Three rollers pinch the cable in our drain machine's feed, and the plumber sets the pinch by hand at the top one. You're designing the piece he turns, 2,000 a year.

All distances are from the cable's axis, outward. The aluminium housing ends at 62 mm and has an M26 × 1.5 thread from there in to 42.5 mm. The roller's holder ends in a 5 mm boss at 46 mm, on a 23.9 mm shoulder at 44.5 mm.

Between your part and the boss go a steel spring (16 mm outside, 26 mm free, about 145 N/mm) and its seat. The seat has a 7 mm nose 3 mm long, then a flange 16.8 mm across and 3 mm thick, then a tail inside the spring.

The pinch should start above 200 N and never pass 550 N. Spring and seat must stay with your part when it is unscrewed. It gets wet.

I turn it from free-cutting steel, zinc plated, with 14 mm of M26 × 1.5 thread, a relief, and a 34 mm head, 20 mm long, for the fingers.

A 17 mm bore, 30 mm deep, houses spring and seat. A bore clip in a 17.8 mm groove, 1.5 mm from the mouth, keeps them in. With the seat on that clip the spring is 24.5 mm long, so the pinch starts at 1.5 × 145, or 218 N, as soon as the nose touches. Without that preload it would take nearly a whole turn more to pass 200 N.

The head stops the travel by landing on the housing. With 20 mm of thread and a 14 mm head it would still be 5.5 mm off when the mouth met the holder's shoulder. The spring would give only about 510 N there, at 22.5 mm long, but a harder turn would press the roller straight onto the cable and pass 550 N. With 14 mm of thread and a 20 mm head, the head lands with the mouth at 45 mm, 0.5 mm short of the shoulder. The spring, 23 mm long, then gives 3 × 145, or 435 N, however hard he turns.

The wall between bore and thread is more than 3 mm, and 7 mm of metal closes the outer end.

Wet fingers would slip on a smooth head: at 435 N the thread takes about 1 N·m, or some 60 N at the rim. So the head has a straight knurl of 1 mm pitch, 0.4 mm deep.

The part in FreeCAD (millimetres):

```python
"""Pressure knob. z = 0 is its mouth, and z runs outward, away from the cable."""

import FreeCAD as App
import Part
from FreeCAD import Vector

CAP_THREAD = 26
KNOB_STEPS, KNOB_BORE, KNOB_DEPTH = [(CAP_THREAD, 14), (23.6, 3), (34, 20)], 17, 30  # the head lands on the housing before the mouth meets the holder
KNURL_COUNT, KNURL_DEPTH = 107, 0.4  # straight, 1 mm pitch round the head
KNOB_GROOVE, KNOB_GROOVE_Z, KNOB_GROOVE_W = 17.8, 1.5, 1.1  # DIN 472 17 x 1, which keeps seat and spring in the knob, preloaded


def cylinder(d, length, z=0):
    return Part.makeCylinder(d / 2, length, Vector(0, 0, z))


def chamfer_ends(shape, size):
    return shape.makeChamfer(size, [e for e in shape.Edges if isinstance(e.Curve, Part.Circle)])


(thread, thread_length), (neck, neck_length), (grip, grip_length) = KNOB_STEPS
grip_z = thread_length + neck_length

square = Part.makePolygon([
    Vector(grip / 2 + KNURL_DEPTH, 0, grip_z),
    Vector(grip / 2, KNURL_DEPTH, grip_z),
    Vector(grip / 2 - KNURL_DEPTH, 0, grip_z),  # the inner corner of each square cuts a groove
    Vector(grip / 2, -KNURL_DEPTH, grip_z),
    Vector(grip / 2 + KNURL_DEPTH, 0, grip_z),
])
bar = Part.Face(square).extrude(Vector(0, 0, grip_length))
knurl = Part.makeCompound([
    bar.rotated(Vector(0, 0, 0), Vector(0, 0, 1), (180 + 360 * i) / KNURL_COUNT)
    for i in range(KNURL_COUNT)
])

knob = (
    chamfer_ends(cylinder(thread, thread_length), 1)
    .fuse(cylinder(neck, neck_length, thread_length))
    .fuse(chamfer_ends(cylinder(grip, grip_length, grip_z), 1))
    .cut(cylinder(KNOB_BORE, KNOB_DEPTH))
    .cut(cylinder(KNOB_GROOVE, KNOB_GROOVE_W, KNOB_GROOVE_Z))
    .cut(knurl)
    .removeSplitter()
)

result = knob
Part.show(result)
```
